This gear turns a 5 mm square steel shaft that also slides up and down through it by 142 mm. It is driven by a steel pinion of 9 teeth, normal module 0.6 and 45° right-hand helix. The pinion's axis crosses the square shaft's at right angles, 11.46 mm away and 8.9 mm above the top face of an aluminium bracket. The pinion's shaft also tips by 3.3° about a horizontal line across the pinion's middle.

The gear must turn the shaft at half the pinion's speed, about 1,800 rpm, for a second or so at a time, with some 18 N at the teeth. It runs in the bracket's vertical 11 mm reamed bore, 14 mm deep, and must be held in both directions. Make 3,000 a year.

Half speed asks for 18 teeth, also at 45° and of the same hand. The pitch diameter is 18 × 0.6 / cos 45° = 15.3 mm, which fits the centre distance. Crossed helical teeth slide on each other, so the wheel is bronze against the steel pinion. The bronze also serves as the journal, 10.96 mm in the 11 mm bore, with no separate bush.

A shoulder 13.4 mm across rests on the bracket and lifts the 8 mm wide teeth to the pinion's height. Below the bracket a groove takes an 11 mm circlip.

The square hole is 5.15 mm, so that the shaft slides. It is broached through only the top 13 mm. Below that the bore opens to 7.6 mm, which clears the shaft's 7.1 mm corners, shortens the broaching and still leaves 1.4 mm of wall under the circlip groove. The blank is turned, then hobbed and broached.

The part in FreeCAD (millimetres):

```python
"""Crossed wheel, upright about z. z = 0 is the height of the pinion's axis, so the bracket's top face lies at z = -8.9.

AXIS, FRICTION_Z, BRACKET_UNDER and BRACKET_TOP are heights above the table on which the machine stands.
"""

import FreeCAD as App
import Part
from FreeCAD import Vector
from math import acos, atan, cos, pi, radians, sin, sqrt, tan, degrees

AXIS = 388
FLYWHEEL_R = 31
SQUARE = (43, -18)
SQUARE_SIZE = 5
MODULE = 0.6
PINION_TEETH = 9
WHEEL_TEETH = 18
HELIX = 45
TYRE_R, TYRE_SQUEEZE = 26, 0.6  # the rubber tyre by which the motor's flywheel drives the pinion's shaft; squeeze with that shaft level
FRICTION_Y = SQUARE[1] - MODULE * (PINION_TEETH + WHEEL_TEETH) / 2 / cos(radians(HELIX))
FRICTION_Z = AXIS - sqrt((FLYWHEEL_R + TYRE_R - TYRE_SQUEEZE) ** 2 - FRICTION_Y ** 2)
BRACKET_UNDER = 317
BRACKET_TOP = 331


def teeth(count, width, helix, backlash=0.08):
    """An involute wheel about z, a tooth along +x at its middle."""
    slant = cos(radians(helix))
    pitch = MODULE * count / 2 / slant
    base, root, tip = pitch * cos(atan(tan(radians(20)) / slant)), pitch - 1.25 * MODULE, pitch + MODULE

    def involute(r):
        return tan(acos(min(base / r, 1))) - acos(min(base / r, 1))

    def half(r):
        return (pi * MODULE / 2 - backlash) / slant / (2 * pitch) + involute(pitch) - involute(r)

    def at(k, r, side):
        angle = 2 * pi * k / count + side * half(r)
        return Vector(r * cos(angle), r * sin(angle), 0)

    twist = degrees(width * tan(radians(helix)) / pitch)
    edges = []
    for k in range(count):
        edges += [
            Part.Arc(at(k, root, -1), at(k, pitch, -1), at(k, tip, -1)).toShape(),
            Part.Arc(at(k, tip, -1), at(k, tip, 0), at(k, tip, 1)).toShape(),
            Part.Arc(at(k, tip, 1), at(k, pitch, 1), at(k, root, 1)).toShape(),
            Part.LineSegment(at(k, root, 1), at((k + 1) % count, root, -1)).toShape(),
        ]

    spine = Part.Wire(Part.LineSegment(Vector(0, 0, 0), Vector(0, 0, width)).toShape())
    guide = Part.Wire(Part.makeHelix(360 / twist * width, width, 1))
    sweep = Part.BRepOffsetAPI.MakePipeShell(spine)
    sweep.setAuxiliarySpine(guide, True, 0)
    sweep.add(Part.Wire(edges))
    sweep.build()
    sweep.makeSolid()
    wheel = sweep.shape()
    wheel.Placement = App.Placement(Vector(0, 0, -width / 2), App.Rotation(Vector(0, 0, 1), -twist / 2))
    return wheel


WHEEL_SEAT, WHEEL_CLIP, WHEEL_WAY = BRACKET_TOP - FRICTION_Z, BRACKET_UNDER - FRICTION_Z - 0.1, SQUARE_SIZE + 0.15


def crossed_wheel_hub():
    """The journal below the teeth, with its clip groove."""
    r, end = 5.48, WHEEL_CLIP - 2.8
    points = [
        (0, -4), (6.7, -4), (6.7, WHEEL_SEAT), (r, WHEEL_SEAT), (r, WHEEL_CLIP), (5.2, WHEEL_CLIP),
        (5.2, WHEEL_CLIP - 1.3), (r, WHEEL_CLIP - 1.3), (r, end + 0.4), (r - 0.4, end),
        (3.8, end), (3.8, -9), (0, -9), (0, -4),
    ]
    profile = Part.Face(Part.makePolygon([Vector(x, 0, z) for x, z in points]))
    return profile.revolve(Vector(0, 0, 0), Vector(0, 0, 1), 360)


square_way = Part.makeBox(WHEEL_WAY, WHEEL_WAY, 15, Vector(-WHEEL_WAY / 2, -WHEEL_WAY / 2, -10))

result = crossed_wheel_hub().fuse(teeth(WHEEL_TEETH, 8, HELIX, 0.12)).cut(square_way)
Part.show(result)
```
